This part holds a belt's idler and sets the belt's tension. y runs from the idler's axis toward the drive, z from the frame's underside.

The fixed axle lies at z 41. It is 10 in diameter and 48 long, with ends flattened to 8 thick over the last 6 mm, facing along y, and M3 threads through them at x ±21. The idler on it is 47 in diameter and 34.2 wide. The belt, 30 wide, leaves toward +y, its lower run down to z 18.3.

The frame offers a channel 48.6 wide with its floor at z 5, ledges at z 9 from x 24.3 to 34, and lips over them with undersides at z 14 from x 30 outward. An M6 screw at z 12.5 pulls toward −y. The end wall is at y −39.5, and the part must move 5 either way. A carriage passes at z 49, cut out over the idler; its guide blocks pass beside the idler from x ±25 outward, down to z 28.3.

The belt pulls with up to 1,150 N. Once set, the position must lock without shifting. 600 a year.

The screw pulls 28.5 below the belt's force, so 1,150 N tips the bracket forward with 33 N m. Rather than fight this, I let it seat the part. Toes at the front press on the ledges, and hooks at the heel press up under the lips. They are 49 apart, so each pair takes about 670 N. Between them the sole is relieved by 0.5.

Two M4 set screws beside the hooks jack against the ledges. They push the heel up the way the belt already does, so locking moves nothing.

Ribs 48 wide run in the channel and keep the axle square. Cheeks 6 thick and 28 long carry the axle in open slots 8.15 wide, so it drops in from above. Screws from the +y side draw its flats against the slot's front wall, where the belt presses them too.

The middle is open toward the drive for the lower run. It is milled from a 6061-T6 block from above and below, with the lengthwise holes drilled in a jig, and anodised.

The part in FreeCAD (millimetres):

```python
"""Idler bracket. y = 0 is the idler's axis. The belt presses the toes on the base's ledges and the heel's hooks up under its gibs, and then the bracket stands level.
The lock screws jack the hooks the same way from the ledges, so locking doesn't move the idler."""

import math

import FreeCAD as App
import Part
from FreeCAD import Vector

CLEARANCE = {3: 3.4, 4: 4.5, 5: 5.5, 6: 6.6}
MOUTH = 0.4  # lead-in of tapped and reamed holes
EDGE = 0.5  # chamfer on machined edges
WIDTH = 140
LENGTH = 510
LEDGE_Z = 9
GIB_Z = 14
TENSION_Z = 12.5
SHAFT_Z = 41
IDLER_Z = SHAFT_Z
AXLE_D, AXLE_FLATS, AXLE_PLAY = 10, 8, 0.15
FORK_IN_X, FORK_X, FORK_Y, FORK_TOP, FORK_BOTTOM = 18, 24, 14, 47, 5.5
HEEL_Y, FORK_BACK, TOE_Y, FORK_R = 33, 19, 32, 10
FOOT_X, FOOT_TOP, HOOK_X, PAD_L, SOLE_RELIEF = 29.5, 19, 33, 8, 0.5
AXLE_SCREW_X = (FORK_IN_X + FORK_X) / 2
LOCK_X = 26.5
LOCK_Y = 21
SIDES = (-1, 1)
LOCK_SPOTS = [(side * LOCK_X, -LOCK_Y) for side in SIDES]


def symmetric(half):
    """A face from the right half of its outline, given as (x, y, corner radius) from the bottom up."""
    corners = half + [(-x, y, r) for x, y, r in reversed(half)]
    points = [Vector(x, y, 0) for x, y, _ in corners]
    bends = []
    for i, (_, _, r) in enumerate(corners):
        p = points[i]
        if not r:
            bends.append((p, None, p))
            continue
        a = (points[i - 1] - p).normalize()
        b = (points[(i + 1) % len(points)] - p).normalize()
        angle = a.getAngle(b) / 2
        reach = r / math.tan(angle)
        middle = p + (a + b).normalize() * (r / math.sin(angle) - r)
        bends.append((p + a * reach, middle, p + b * reach))
    edges = []
    for i, (start, middle, end) in enumerate(bends):
        edges.append(Part.LineSegment(bends[i - 1][2], start).toShape())
        if middle:
            edges.append(Part.Arc(start, middle, end).toShape())
    return Part.Face(Part.Wire(edges))


def plain_hole(d, depth, spot, way):
    return Part.makeCylinder(d / 2, depth, spot, way)


def lead_in(d, spot, way, width=MOUTH):
    return Part.makeCone(d / 2 + width, d / 2, width, spot, way)


def tapped_hole(size, depth, spot, way):
    return [plain_hole(size, depth, spot, way), lead_in(size, spot, way)]


def bracket_plan():
    """The bracket's foot seen from above, with a hook on each side of its heel."""
    tip, root = PAD_L / 2, PAD_L / 2 + HOOK_X - FOOT_X
    hook = [(FOOT_X, -LOCK_Y - root, FORK_R), (HOOK_X, -LOCK_Y - tip, 0), (HOOK_X, tip - LOCK_Y, 0), (FOOT_X, root - LOCK_Y, FORK_R)]
    return symmetric([(FOOT_X, -HEEL_Y, 0), *hook, (FOOT_X, TOE_Y, 2)])


sole = LEDGE_Z + SOLE_RELIEF
bracket = bracket_plan().translated(Vector(0, 0, LEDGE_Z)).extrude(Vector(0, 0, FOOT_TOP - LEDGE_Z))
for x in (-2 * HOOK_X + FOOT_X, FOOT_X):
    bracket = bracket.cut(Part.makeBox(2 * (HOOK_X - FOOT_X) if x > 0 else HOOK_X, LENGTH, FOOT_TOP, Vector(x if x > 0 else -FOOT_X - HOOK_X, -LENGTH / 2, GIB_Z)))

# toes
bracket = bracket.cut(Part.makeBox(WIDTH, LENGTH / 2 + TOE_Y - PAD_L, SOLE_RELIEF, Vector(-WIDTH / 2, -LENGTH / 2, LEDGE_Z)))

for y0, y1 in ((-HEEL_Y, -FORK_BACK), (TOE_Y - PAD_L, TOE_Y)):  # two ribs in the base's channel keep the axle square
    bracket = bracket.fuse(Part.makeBox(2 * FORK_X, y1 - y0, sole - FORK_BOTTOM, Vector(-FORK_X, y0, FORK_BOTTOM)))
bracket = bracket.removeSplitter()
rib_edges = [
    e for e in bracket.Edges
    if abs(e.CenterOfMass.z - FORK_BOTTOM) < 0.01 and abs(abs(e.CenterOfMass.x) - FORK_X) < 0.01
]
bracket = bracket.makeChamfer(EDGE, rib_edges)

# room for the idler and the belt's lower run
room = Part.makeBox(2 * FORK_IN_X, 2 * (TOE_Y + FORK_BACK), FOOT_TOP, Vector(-FORK_IN_X, -FORK_BACK, 0))
room_corners = [
    e for e in room.Edges
    if abs(e.CenterOfMass.z - FOOT_TOP / 2) < 0.01 and abs(e.CenterOfMass.y + FORK_BACK) < 0.01
]
bracket = bracket.cut(room.makeFillet(FORK_R, room_corners))

for side in SIDES:  # cheeks
    corner = Vector(side * AXLE_SCREW_X - (FORK_X - FORK_IN_X) / 2, -FORK_Y, FOOT_TOP)
    bracket = bracket.fuse(Part.makeBox(FORK_X - FORK_IN_X, 2 * FORK_Y, FORK_TOP - FOOT_TOP, corner))
bracket = bracket.removeSplitter()

# slots for the axle's flats
slot = Vector(-WIDTH / 2, -AXLE_FLATS / 2 - AXLE_PLAY, IDLER_Z - AXLE_D / 2)
bracket = bracket.cut(Part.makeBox(WIDTH, AXLE_FLATS + AXLE_PLAY, FORK_TOP, slot))
slot_edges = [
    e for e in bracket.Edges
    if abs(e.CenterOfMass.z - FORK_TOP) < 0.01 and abs(e.CenterOfMass.y) < AXLE_D / 2
]
bracket = bracket.makeChamfer(EDGE, slot_edges)

holes = []
for x, y in LOCK_SPOTS:
    holes += tapped_hole(4, FOOT_TOP - sole, Vector(x, y, FOOT_TOP), Vector(0, 0, -1))
for side in SIDES:
    holes.append(plain_hole(CLEARANCE[3], FORK_Y, Vector(side * AXLE_SCREW_X, FORK_Y, IDLER_Z), Vector(0, -1, 0)))
holes += tapped_hole(6, HEEL_Y - FORK_BACK, Vector(0, -HEEL_Y, TENSION_Z), Vector(0, 1, 0))
for hole in holes:
    bracket = bracket.cut(hole)

result = bracket.removeSplitter()
Part.show(result)
```
